Two hydraulic cylinders raise a scissor lift by pushing against a cross piece between its two inner arms. Positions run along the arms from their centre pivot, heights from the arms' mid-line. The arms are 100 mm deep and their inner faces are 486 mm apart. The cylinders' forked lugs are welded on at 950 mm, centred 180 mm to each side of the middle and 10 mm below the mid-line. The base pivot's bosses begin at 1,070 mm, and hydraulic hoses swing past above 31 mm. Each cylinder pushes with 57 kN in normal work and 80 kN at the relief valve's setting, rearward and 12 degrees downward from the arms when the lift is flat and the push is greatest. Twenty a year.

The cross piece is a short, heavily loaded beam. Each cylinder acts 63 mm from an arm, so at the relief setting it bends the beam with 80 kN x 63 mm = 5.0 kNm. An S355 tube of 100 x 70 x 8 mm has a section modulus of about 58 cm³ that way, which gives 87 MPa; the downward part of the push, 17 kN, adds about 23 MPa.

The 100 mm side lies along the arms, where the push is. The tube then fills 950 to 1,050 mm and leaves 20 mm for the seams at the pivot bosses. A closed section also takes the twist, because the cylinders act 100 mm in front of its axis and partly downward.

Centred 10 mm below the arms' mid-line, its top is at 25 mm, 6 mm under the hoses. It is sawn square to 486 mm and welded to both arms. It needs no holes.

The part in FreeCAD (millimetres):

```python
"""Low thrust tube, about its own middle, which lies 1,000 mm along the arms and 10 mm below their mid-line.
x runs along the arms toward the base pivot, y up, and z across from arm to arm."""

import FreeCAD as App
import Part
from FreeCAD import Vector

ARM = (100, 50, 6)
INNER_X = 268
THRUST_TUBE = (100, 70, 8)


def rounded_bar(w, h, r, length):
    """A bar along z, about the origin, with its four long edges rounded."""
    bar = Part.makeBox(w, h, length, Vector(-w / 2, -h / 2, -length / 2))
    long_edges = [e for e in bar.Edges if abs(e.CenterOfMass.z) < 0.001]
    return bar.makeFillet(r, long_edges)


def tube(w, h, wall, length):
    outer = rounded_bar(w, h, 1.5 * wall, length)
    inner = rounded_bar(w - 2 * wall, h - 2 * wall, 0.5 * wall, length)
    return outer.cut(inner)


INNER_GAP = 2 * INNER_X - ARM[1]

result = tube(*THRUST_TUBE, INNER_GAP)
Part.show(result)
```
